Three rubber posts carry a robotic hand, and this part joins their feet to the wrist flange below. Taking the flange's rim as height zero, the flange is 60 mm across with a pocket 52 mm wide and 8 mm deep, and three M4 screws come up through it on a 33 mm circle at −30°, 90° and 210°, ending 5 mm above the rim; the posts' feet are 12 mm across with M4 threads 5 mm deep, and stand on a 43 mm circle at −73°, 47° and 167°. A 1.7 kg load held level 117 mm beyond the feet must pass through it, and so must the weight of the hand, which is 0.6 kg with its wrist and is centred nearer the feet. 25 hands are built a year.

The load makes 16.7 N × 0.117 m = 1.95 N m, and the hand's own weight adds less than 5.9 N × 0.117 m = 0.69 N m, so the worst post pulls or pushes with less than 2 × 2.64 / (3 × 0.0215) = 82 N. An aluminium 6061-T6 disc carries that easily; screw lengths settle its thickness.

It is turned from bar, then drilled on the mill. A lip of 51.95 mm drops 2 mm into the flange's pocket and centres the plate. The top lies 6 mm above the rim, so the plate is 8 mm thick inside the lip. The flange's screws therefore hold in 7 mm of thread.

The posts are screwed from below through 4.5 mm holes. M4 × 12 screws reach 4 mm into the feet, and their 4 mm heads stay 2 mm off the pocket's floor. A 20 mm bore opens the middle.

The model, in CadQuery:

```python
"""Wrist plate. z points up to the posts; the flange's rim, the brief's height zero, lies at z = 35."""

import math
import cadquery as cq

FLANGE_D = 60
FLANGE_TOP = 35
WRIST_PLATE_TOP = 41
SPIGOT_D = 20
POCKET_D = 52
LIP = 2
SLIP = 0.05
SEAM_BREAK = 0.2  # the edges between flange and wrist plate
TIE_PCD = 33
TIE_ANGLE = -30
POST_PCD = 43
POST_ANGLE = -73


def polar(radius, degrees, centre=(0, 0)):
    return (centre[0] + radius * math.cos(math.radians(degrees)), centre[1] + radius * math.sin(math.radians(degrees)))


def turned(profile):
    """A round body about z from its half section (radius, z)."""
    return cq.Workplane("XZ").polyline(profile).close().revolve(360, (0, 0), (0, 1))


POSTS = [polar(POST_PCD / 2, POST_ANGLE + 120 * k) for k in range(3)]

lip, r, low = (POCKET_D - SLIP) / 2, FLANGE_D / 2, FLANGE_TOP - LIP
plate = (
    turned([
        (SPIGOT_D / 2, low),
        (lip - 0.5, low),
        (lip, low + 0.5),
        (lip, FLANGE_TOP),
        (r - SEAM_BREAK, FLANGE_TOP),
        (r, FLANGE_TOP + SEAM_BREAK),
        (r, WRIST_PLATE_TOP - 0.6),
        (r - 0.6, WRIST_PLATE_TOP),
        (SPIGOT_D / 2, WRIST_PLATE_TOP),
    ])
    .copyWorkplane(cq.Workplane("XY", origin=(0, 0, WRIST_PLATE_TOP)))
    .pushPoints(POSTS)
    .hole(2 * 2.25)
    .polarArray(TIE_PCD / 2, TIE_ANGLE, 360, 3)
    .hole(2 * 2)
)

result = plate
```
